Design the landing foot that sits under each motor of a micro quadcopter. With four per craft, 2,000 are needed a year.

Datum: the lower face of the motor pad, on the motor's axis.

- The pad is 3 mm thick with a 4.4 mm centre bore. The motor's shaft clip takes up to 0.8 mm at the top of the bore, and its 1.5 mm shaft may reach further down.
- Three M2 motor screws come up from below on a 9 mm circle, at 90° steps with one place empty. The empty place differs between left and right, and one foot must suit all. Heads are up to 3.8 mm across.
- The foot must stay on before the motor is fitted.
- Pad underside at least 6 mm above the ground.
- Landings press one foot with up to 50 N, on hard floors and wet grass.

The foot should cushion landings and hold itself in a bore, so it is moulded in TPU.

A hollow spigot, 4.8 mm across in the 4.4 mm bore, grips by squeeze. It is 2 mm long and so stops 1 mm below the top of the pad, clear of the clip. The hollow continues down to a 1.2 mm sole, which gives the shaft room and saves material.

Four holes on the 9 mm circle let the same foot fit every motor. The screws clamp a 1.8 mm flange, and a 4.2 mm wide flute below each hole clears the head.

The foot is 7.5 mm high and widens steadily from a 4.2 mm sole to the flange. It therefore draws from a mould that parts on the flange's face, and the hollow is tapered for its core. On the flat sole, 50 N gives about 3.6 MPa.

The model, in build123d:

```python
"""Foot. A fluted dome that swells to four lobes under the motor's pad; its face is at FOOT_H."""

from math import cos, radians
from build123d import *

FOOT_H = 7.5
CLEAR_D = 2.2
MOTOR_PCD = 9  # face of a 1204 or 1206 motor: M2 on a 9 mm circle; a pad takes three of its four screws
MOTOR_BORE = 4.4
FOOT_FLANGE_T = 1.8
FOOT_ROWS = [(0, 2.1, 2.1), (1, 3.3, 3.2), (2.8, 4.9, 4.2), (5.4, 6.5, 4.8), (FOOT_H, 6.8, 5)]  # height, reach at the lobes and between them
FLUTE_D = 4.2  # room for the heads of the M2 motor screws
SPIGOT_H, SPIGOT_LEAD = 2, 0.3  # it holds the foot in the motor's bore, and stops short of the clip on the motor's shaft
SPIGOT_GRIP = 0.4
FOOT_CORE, FOOT_SOLE = (3.1, 2.8), 1.2  # the hollow's diameters, which also clear the motor's shaft, and the sole under it
STANDING, HANGING = ((Align.CENTER, Align.CENTER, end) for end in (Align.MIN, Align.MAX))

with BuildPart() as foot:
    for z, lobe, between in FOOT_ROWS:
        with BuildSketch(Plane.XY.offset(z)):
            with BuildLine():
                Spline([Vector((lobe + between + (lobe - between) * cos(radians(4 * angle))) / 2, 0).rotate(Axis.Z, angle)
                        for angle in range(0, 360, 15)], periodic=True)
            make_face()
    loft()
    with BuildSketch(Plane.XY.offset(FOOT_H)):
        Circle((MOTOR_BORE + SPIGOT_GRIP) / 2)
    extrude(amount=SPIGOT_H)
    chamfer(foot.edges().group_by(Axis.Z)[-1], SPIGOT_LEAD)
    with Locations((0, 0, FOOT_SOLE)):
        Cone(FOOT_CORE[1] / 2, FOOT_CORE[0] / 2, FOOT_H + SPIGOT_H - FOOT_SOLE, align=STANDING, mode=Mode.SUBTRACT)
    with BuildSketch(Plane.XY.offset(FOOT_H - FOOT_FLANGE_T)):
        with PolarLocations((MOTOR_PCD + FLUTE_D) / 2, 4):
            SlotCenterToCenter(FLUTE_D, FLUTE_D)
    extrude(amount=-FOOT_H, mode=Mode.SUBTRACT)
    with PolarLocations(MOTOR_PCD / 2, 4):
        Hole(CLEAR_D / 2)

result = foot.part
```
